Background: the undriven pulley of a belt axis turns with this shaft. Positions are from the middle of the belt, along the shaft.

- Pulley: 14 H7 bore, 19 long, centred at 0, with a hub keyway for a 5 × 5 × 16 key and two set screws. It needs a stop at one end.
- Bearings: two, 12 × 24 × 6, with a flange 1.5 thick at the outer end. The flanges stop on housing shoulders at ±21.7. Total end float 0.2. Inner rings tight on the shaft, outer rings sliding.
- Assembly: the pulley is held between the housing's cheeks, and the shaft slides in from one side through a 24 mm bore, one bearing already on it.
- Covers outside leave room to ±27.
- Belt load up to 800 N across the shaft, at 630 rpm; no torque is taken off.
- Quantity: 1,500 a year.

The shaft slides through a pulley already in place, so its diameters step down from a collar towards the end that enters. I turn it in C45 and grind the seats.

The pulley sits on a 14 mm seat against a collar 16 across and 2 wide, which still passes the 24 mm bore. Its bore runs freely over the 12 mm bearing seats. The 14 mm seat ends in shoulders at ±17.3. Bearings pressed up to them have their flanges' inner faces at ±21.8, so the float between the housing shoulders is 0.2. The bearing seats are 12.005, a tight fit, and a circlip groove follows each at 23.3. The same 1.1 mm groove relieves the shoulders for grinding.

As a point load midway between bearings 40.6 apart, 800 N bends the shaft with 400 × 20.3 = 8.1 N m. Even counted as an 11 mm round, for the 3 mm keyway, that is 62 MPa, low for C45. The ends stop at ±26, inside the covers.

CAD program (build123d, mm):

```python
"""Idler shaft."""

from build123d import *

SIDES = (-1, 1)
STANDING = (Align.CENTER, Align.CENTER, Align.MIN)
PULLEY_FACE, PULLEY_BORE = 16.4, 14  # H7; it passes freely over the bearing seats
FLANGE_T = 0.8
SWAGE_H = 0.5
PULLEY_L = PULLEY_FACE + 2 * (FLANGE_T + SWAGE_H)
SHAFT_D, SHAFT_PLAY, SHAFT_CHAMFER = 12, 0.01, 0.6  # 12 h6
SHAFT_END = 26
SHOULDER_AT, SHOULDER_CHAMFER = 17.3, 0.3  # the pulley's seat ends in a shoulder for each inner ring
COLLAR_D, COLLAR_W = 16, 2  # the pulley stops on it
KEY_W = 5
KEY_L = 16
KEY_IN_SHAFT = 3
BEARING_W = 6
JOURNAL_D = SHAFT_D + 0.005
CLIP_AT = SHOULDER_AT + BEARING_W
SHAFT_GROOVE_DEPTH = 0.25
SHAFT_GROOVE_W = 1.1
PULLEY_KEYWAY = (0, PULLEY_BORE, KEY_W, KEY_IN_SHAFT)  # middle, diameter of the shaft, width, depth
SHAFT_GROOVES = [*[(SHAFT_D, side * (z + SHAFT_GROOVE_W / 2)) for z in (SHOULDER_AT, CLIP_AT) for side in SIDES],
                 (PULLEY_BORE, (PULLEY_L - SHAFT_GROOVE_W) / 2)]  # diameter of the shaft, middle
top = SHAFT_END
keyways = (PULLEY_KEYWAY,)

with BuildPart() as part:
    with Locations((0, 0, -SHAFT_END)):
        Cylinder((SHAFT_D - SHAFT_PLAY) / 2, SHAFT_END + top, align=STANDING)
    chamfer(part.edges().filter_by(GeomType.CIRCLE), SHAFT_CHAMFER)
    Cylinder(JOURNAL_D / 2, 2 * CLIP_AT)
    Cylinder((PULLEY_BORE - SHAFT_PLAY) / 2, 2 * SHOULDER_AT)
    chamfer(part.edges().filter_by(GeomType.CIRCLE).group_by(SortBy.RADIUS)[-1], SHOULDER_CHAMFER)
    with BuildSketch(Plane.XZ):
        with Locations(*[(d / 2 - SHAFT_GROOVE_DEPTH, z) for d, z in SHAFT_GROOVES]):
            Rectangle(SHAFT_D, SHAFT_GROOVE_W, align=(Align.MIN, Align.CENTER))
    revolve(axis=Axis.Z, mode=Mode.SUBTRACT)
    with Locations((0, 0, PULLEY_L / 2)):
        Cylinder(COLLAR_D / 2, COLLAR_W, align=STANDING)
    for z, d, width, depth in keyways:
        with BuildSketch(Plane.YZ.offset(d / 2 - depth)):
            with Locations((0, z)):
                SlotOverall(KEY_L, width, rotation=90)
        extrude(amount=depth, mode=Mode.SUBTRACT)

result = part.part
```
